Two steel pins, 4 mm in diameter and 35 mm apart, guide the pusher of a wafer gripper. Each needs a plain bearing in an aluminium block: your part.

The block's bores are 6 mm in diameter and 16 mm long, with a 0.3 mm chamfer at the front. The spacing of the pins and that of the bores may differ by 0.1 mm, and the pins may lean slightly; the pusher must still run freely. In front of the block there are 5 mm of free length when the pusher is fully back. Behind it sits a lock nut, so nothing may stick out there.

The pusher moves 8 mm each way at 50 mm/s, 250 times an hour. At worst one roller takes the whole 12 N grip, 60 mm off the middle. No grease is allowed in ISO class 3 air at 15 to 40 °C. Plan for 600 a year.

The bearing has to run dry and forgive errors of spacing. PEEK runs on steel without grease. The twist of 12 x 60 = 720 N·mm, halved, presses with 6 x 360 / (4 x 16²) = 2.1 MPa at the bore's ends. The bush is turned from rod, seat and bore in one chucking, so that they are concentric.

The seat is 5.85 mm across, 0.15 mm less than the block's bore. The bush is bonded in while it sits on its pin, so it takes up that pin's position and lean, and the pusher is run to and fro before the bond cures. A press fit would force the pins to the spacing of the bores.

The bore is 4.03 mm, which gives 0.03 mm of play on the pin. A flange of 7.5 x 1 mm stops the bush at the block's front face, and the 16 mm body then ends flush behind. Its last 0.8 mm taper to find the bore.

The part in FreeCAD (millimetres):

```python
"""Pin bush. Both ride into the block on the pusher's pins, and so take the pins' spacing and lean; the pusher is run to and fro before the bond cures."""

import FreeCAD as App
import Part
from FreeCAD import Vector

SMALL_LEAD_IN = 0.3
GUIDE_L = 16
GUIDE_PIN_D = 4
GUIDE_PIN_PLAY = 0.03
BUSH_D, BUSH_FLANGE_D, BUSH_FLANGE_T, BUSH_NOSE = 6, 7.5, 1, 0.8
BUSH_FLOAT = 0.15  # play of its bonded seat, which takes up the errors of both pitches


def bore_rims(shape, diameter):
    return [e for e in shape.Edges if isinstance(e.Curve, Part.Circle) and abs(2 * e.Curve.Radius - diameter) < 1e-4]


seat = (BUSH_D - BUSH_FLOAT) / 2
bush = Part.makeCylinder(BUSH_FLANGE_D / 2, BUSH_FLANGE_T, Vector(0, 0, -BUSH_FLANGE_T))
body = Part.makeCylinder(seat, GUIDE_L - BUSH_NOSE)
nose = Part.makeCone(seat, seat - SMALL_LEAD_IN, BUSH_NOSE, Vector(0, 0, GUIDE_L - BUSH_NOSE))
bush = bush.multiFuse([body, nose]).removeSplitter()
bush = bush.cut(Part.makeCylinder((GUIDE_PIN_D + GUIDE_PIN_PLAY) / 2, GUIDE_L + BUSH_FLANGE_T + 2, Vector(0, 0, -BUSH_FLANGE_T - 1)))
bush = bush.Solids[0]
bush = bush.makeChamfer(SMALL_LEAD_IN, bore_rims(bush, GUIDE_PIN_D + GUIDE_PIN_PLAY))

result = bush
Part.show(result)
```
